- Carries a tilting camera ball inside a pipe camera and rolls with it. Datum: ball centre, x forward, y left, z up.
- Behind: a roll carrier's face at x -36.3, with an 8 mm pilot 2 long and three M2 threads on a 10.5 mm radius, at 215, 270 and 325° from +y towards +z. The roll motor's pinion, 16.8 mm off the axis, ends level with that face and does not roll with the fork.
- Ball: 39 mm across, on 7 x 3 mm bearings against its ends at y -15.4 and 16.5. It tilts 110° either way; just past that, its 2 mm stop pin, 6.5 mm off the tilt axis and reaching y 17.7, meets the +y prong.
- Tilt motor: 10 mm across, 24 long, along y at x -29.1, z 7.5, face at y 9.9. The face has a 4 mm pilot and M1.6 threads 3.75 mm either side of the shaft, along x; a 6.6 mm pinion sits at y 14.1 to 16.3.
- Idler gear: 19.8 mm across, 4 wide, on an M2 pivot at x -19.2, z 0, beside the +y bearing.
- A round board at x -23.1, on M1.6 at z ±16.2.
- A side board, 11 mm wide and 0.8 thick, glued to the outside of the -y prong from x -21.5 to 5.5 and wired to the round board.
- The ball's lead coils in a 17 mm recess in its -y side and must stay there.
- All turns within a 41.6 mm bore.
- Peak tilt torque 0.12 N m. Dry; no stray reflections. 200 a year.

Motor, gears, board and ball all hang on this piece, so I make it in one: 6061, turned to 40.6 mm, which leaves 0.5 mm in the bore, then milled from four sides. Black anodising stops reflections.

The hub is 13.2 mm thick and takes the motor crosswise, in a 10.3 mm bore closed by a 2.2 mm wall for its screws. Beyond that wall a 4.4 mm slot holds the idler with 0.2 mm on each side. The idler's pivot screws into the +y prong.

Each prong is 10 mm wide and 3 mm thick, the width of a bearing. Both seats are drilled undersize, then reamed to 6.99 mm in one pass after anodising, so they line up and grip the bearings. On the -y prong the inner 1.5 mm widens to a 20 mm cheek, which covers the ball's recess and keeps the coiled lead in. A 3 mm slot along that prong brings the lead there. A hole on the axis passes the leads from behind to the board.

The part in CadQuery (millimetres):

```python
"""Tilt fork."""

import cadquery as cq
from math import cos, radians, sin, sqrt


def polar(r, angle):
    return r * cos(radians(angle)), r * sin(radians(angle))


SIDES = (-1, 1)
PITCHES = {1.6: 0.35, 2: 0.4, 2.5: 0.45, 3: 0.5, 4: 0.7, 5: 0.8}
CLEAR = {1.6: 1.8, 2: 2.4, 2.5: 2.9, 3: 3.4, 4: 4.5, 5: 5.5}
SUNK_HEADS = {2: 4.48, 3: 6.72}
RING_GRIP = 0.01
PLATE_Z = 45
BALL_Z = 88
FINE_MODULE = 0.4
PINION_TEETH = 14
TILT_TEETH = 48
MICRO_PILOT = 4
MICRO_HOLES = 3.75
PINION_Z = 4.2
MICRO_SEAT = 2.2  # wall under the heads of the tilt motor's screws
ROLL_GEAR_W = 2.5
PILOT_D = 8
PILOT_L = 2
ROLL_GEAR_Z = PLATE_Z + PINION_Z
FORK_SCREWS = [polar(10.5, a) for a in (215, 270, 325)]
FORK_BACK = ROLL_GEAR_Z + ROLL_GEAR_W - BALL_Z
FORK_D, FORK_HUB_D, FORK_RELIEF, FORK_FRONT, FORK_WAY, FORK_SCREW_SUNK = 40.6, 26, 0.8, -23.1, 3, 0.2
PRONG_W = 10
PRONG_T = 3
PRONGS_Y = (-18.4, 16.5)
TILT_BEARING_D = 7
TILT_MOTOR_Y, TILT_MOTOR_Z, TILT_MOTOR_BORE, PINION_ROOM, IDLER_SLOT_X, LEAD_SLOT_X = 9.9, 7.5, 10.3, 7.6, -29.5, (-20.5, -6.5)
TILT_IDLER_X = -FINE_MODULE * TILT_TEETH
TILT_MOTOR_X = TILT_IDLER_X - sqrt((FINE_MODULE * (PINION_TEETH + TILT_TEETH) / 2) ** 2 - TILT_MOTOR_Z ** 2)
BOARD_THREAD = 4
CHEEK_W, CHEEK_T, CHEEK_WAY_X = 20, 1.5, -20.5  # the near prong's wide inner face shuts the coil in; two leads pass through its root
HEAD_BOARD_SCREWS = [(0, s * 16.2) for s in SIDES]
HEAD_BOARD_Y = (-15, 11)


def block(xs, ys, zs):
    """A box between two levels along each axis."""
    return (
        cq.Workplane("XY")
        .box(xs[1] - xs[0], ys[1] - ys[0], zs[1] - zs[0], centered=False)
        .translate((xs[0], ys[0], zs[0]))
    )


def slot(xs, z, width, ys):
    """A slot along X between two end centres, extruded between two levels of Y."""
    return (
        cq.Workplane("XZ", origin=(0, ys[1], 0))
        .center((xs[0] + xs[1]) / 2, z)
        .slot2D(xs[1] - xs[0] + width, width)
        .extrude(ys[1] - ys[0])
    )


def bore(points, d, ys):
    """Round cutters at points in (x, z), between two levels of Y."""
    return cq.Workplane("XZ", origin=(0, ys[1], 0)).pushPoints(points).circle(d / 2).extrude(ys[1] - ys[0])


FORK_NEAR, FORK_FAR, MOTOR_WALL_Y = PRONGS_Y[0], PRONGS_Y[1] + PRONG_T, TILT_MOTOR_Y + MICRO_SEAT
CHEEK_Y = (FORK_NEAR + PRONG_T - CHEEK_T, FORK_NEAR + PRONG_T)
TILT_MOTOR_SCREWS = [(TILT_MOTOR_X + s * MICRO_HOLES, TILT_MOTOR_Z) for s in SIDES]
IDLER_SLOT_Y, IDLER_SLOT_W, FORK_SCREW_MOUTH = (MOTOR_WALL_Y + PRONGS_Y[1]) / 2, PRONGS_Y[1] - MOTOR_WALL_Y, SUNK_HEADS[2] + 2 * FORK_SCREW_SUNK

# Hub and flange
flange = (
    cq.Workplane("YZ", origin=(FORK_BACK + FORK_RELIEF, 0, 0))
    .circle(FORK_D / 2)
    .extrude(FORK_FRONT - FORK_BACK - FORK_RELIEF)
    .intersect(block((FORK_BACK, FORK_FRONT), (FORK_NEAR, FORK_FAR), (-FORK_D, FORK_D)))
)
fork = (
    cq.Workplane("YZ", origin=(FORK_BACK, 0, 0))
    .circle(FORK_HUB_D / 2)
    .extrude(FORK_FRONT - FORK_BACK)
    .union(flange)
)
for zs in ((-FORK_D, -PRONG_W / 2), (PRONG_W / 2, FORK_D)):
    fork = fork.cut(block((FORK_BACK, FORK_FRONT), (FORK_NEAR, CHEEK_Y[0]), zs))

# Cheek and prongs
fork = fork.union(slot((FORK_FRONT, 0), 0, CHEEK_W, CHEEK_Y))
for y in PRONGS_Y:
    fork = fork.union(slot((FORK_FRONT - PRONG_W / 2, 0), 0, PRONG_W, (y, y + PRONG_T)))

# Room for the idler, the pinion and the tilt motor
idler_slot = (
    cq.Workplane("XY", origin=(0, 0, -FORK_D))
    .center(IDLER_SLOT_X / 2, IDLER_SLOT_Y)
    .slot2D(-IDLER_SLOT_X + IDLER_SLOT_W, IDLER_SLOT_W)
    .extrude(FORK_D + PRONG_W / 2)
)
motor_axis = [(TILT_MOTOR_X, TILT_MOTOR_Z)]
fork = (
    fork.cut(idler_slot)
    .cut(block((FORK_BACK, FORK_FRONT), (MOTOR_WALL_Y, FORK_D), (PRONG_W / 2, FORK_D)))
    .cut(bore(motor_axis, PINION_ROOM, (MOTOR_WALL_Y, FORK_FAR)))
    .cut(bore(motor_axis, TILT_MOTOR_BORE, (FORK_NEAR, TILT_MOTOR_Y)))
    .cut(bore(motor_axis, MICRO_PILOT, (TILT_MOTOR_Y, MOTOR_WALL_Y)))
    .cut(bore(TILT_MOTOR_SCREWS, CLEAR[1.6], (TILT_MOTOR_Y, MOTOR_WALL_Y)))
)

# Ways for the leads of the motor, the side board and the ball; the last also lets a driver reach the idler's pivot
fork = (
    fork.cut(slot((TILT_MOTOR_X, CHEEK_WAY_X), TILT_MOTOR_Z, FORK_WAY, (FORK_NEAR, HEAD_BOARD_Y[0])))
    .cut(bore([(CHEEK_WAY_X, -TILT_MOTOR_Z)], FORK_WAY, CHEEK_Y))
    .cut(slot(LEAD_SLOT_X, 0, FORK_WAY, (FORK_NEAR, FORK_NEAR + PRONG_T)))
)

# Tilt bearings and the idler's pivot
for plane, y in (("ZX", FORK_FAR), ("XZ", FORK_NEAR)):
    fork = (
        fork.copyWorkplane(cq.Workplane(plane, origin=(0, y, 0)))
        .pushPoints([(0, 0)])
        .cskHole(TILT_BEARING_D - RING_GRIP, TILT_BEARING_D + 0.6, 90, depth=PRONG_T)
    )
fork = fork.cut(bore([(TILT_IDLER_X, 0)], 2, (PRONGS_Y[1], FORK_FAR)))

# Pilot recess in the back
fork = fork.cut(cq.Workplane("YZ", origin=(FORK_BACK, 0, 0)).circle(PILOT_D / 2).extrude(PILOT_L + 0.3))

# Holes from the front; blind threads are drilled 1.6 pitches deeper
front = cq.Workplane("YZ", origin=(FORK_FRONT, 0, 0))
fork = fork.copyWorkplane(front).pushPoints([(0, 0)]).hole(FORK_WAY)
fork = fork.copyWorkplane(front).pushPoints(FORK_SCREWS).cskHole(CLEAR[2], FORK_SCREW_MOUTH, 90)
fork = fork.copyWorkplane(front).pushPoints(HEAD_BOARD_SCREWS).hole(1.6, BOARD_THREAD)
fork = (
    fork.copyWorkplane(front)
    .pushPoints(HEAD_BOARD_SCREWS)
    .hole(1.6 - PITCHES[1.6], BOARD_THREAD + 1.6 * PITCHES[1.6])
)

result = fork
```
